Inside a window sash, a lever's quarter turn has to become a straight slide of the locking bar. This gear sits on the lever's spindle and drives a steel rack, whose teeth will be made to match.
- Bar travel: 14 to 20 mm for 90 degrees.
- Spindle: 7 mm square, ending 5 mm past the gear's mid-plane.
- Gearbox: 7 mm clear between a 4.5 mm floor and a 1.5 mm cover. Both will be bored to carry the gear.
- Two M5 screws pass 21.5 mm either side of the axis.
- Load: 300 N on the bar in normal use. At the end of travel the rack meets a stop and the lever may be forced with 10 Nm.
- Greased for life. 5,000 a year.

Travel sets the size: module 1.25 with 17 teeth has a pitch radius of 10.6 mm and moves the bar 16.7 mm in a quarter turn. Seventeen is also about the fewest 20 degree teeth that need no undercut. The tips reach 11.9 mm, well clear of the screws.

The teeth are 6.6 mm wide, which leaves 0.4 mm of play in the gearbox. At 300 N they see about 120 MPa in bending. Forced with 10 Nm they carry 941 N, or about 375 MPa, so the gear is hardened.

Pressing and sintering steel gives teeth and square bore in one stroke, with no cutting. A 13 mm hub on each side, 2.5 mm long, turns in floor and cover. Its wall is still 1.7 mm at the corners of the 7.1 mm square bore, enough for the powder to fill. A backlash of 0.15 mm lets the pair run freely.

CAD program (CadQuery, mm):

```python
"""Pinion."""

from math import acos, cos, pi, radians, sin, tan
import cadquery as cq

SPINDLE = 7
SPINDLE_R = 0.5
MODULE, TEETH, GEAR_W, GEAR_HUB_D, GEAR_HUB_L, BACKLASH, TURN = 1.25, 17, 6.6, 13, 2.5, 0.15, 90
PITCH_R = MODULE * TEETH / 2

base, root, tip = PITCH_R * cos(radians(20)), PITCH_R - 1.25 * MODULE, PITCH_R + MODULE


def flank(r, middle, side):
    pressure = acos(min(base / r, 1))
    half = (pi * MODULE - BACKLASH) / (4 * PITCH_R) + tan(radians(20)) - radians(20) - tan(pressure) + pressure
    angle = radians(middle) + side * half
    return r * cos(angle), r * sin(angle)


profile = cq.Workplane("XY").moveTo(*flank(base, -90 - TURN / 2, -1))
for k in range(TEETH):
    middle = -90 - TURN / 2 + k * 360 / TEETH
    following = middle + 360 / TEETH
    profile = (
        profile
        .threePointArc(flank(PITCH_R, middle, -1), flank(tip, middle, -1))
        .lineTo(*flank(tip, middle, 1))
        .threePointArc(flank(PITCH_R, middle, 1), flank(base, middle, 1))
        .lineTo(*flank(root, middle, 1))
        .lineTo(*flank(root, following, -1))
        .lineTo(*flank(base, following, -1))
    )

hub = cq.Workplane("XY").cylinder(GEAR_W + 2 * GEAR_HUB_L, GEAR_HUB_D / 2)
bore = (
    cq.Workplane("XY")
    .box(SPINDLE + 0.1, SPINDLE + 0.1, 2 * GEAR_W)
    .edges("|Z")
    .fillet(SPINDLE_R)
)

pinion = profile.close().extrude(GEAR_W / 2, both=True).union(hub).cut(bore)

result = pinion
```
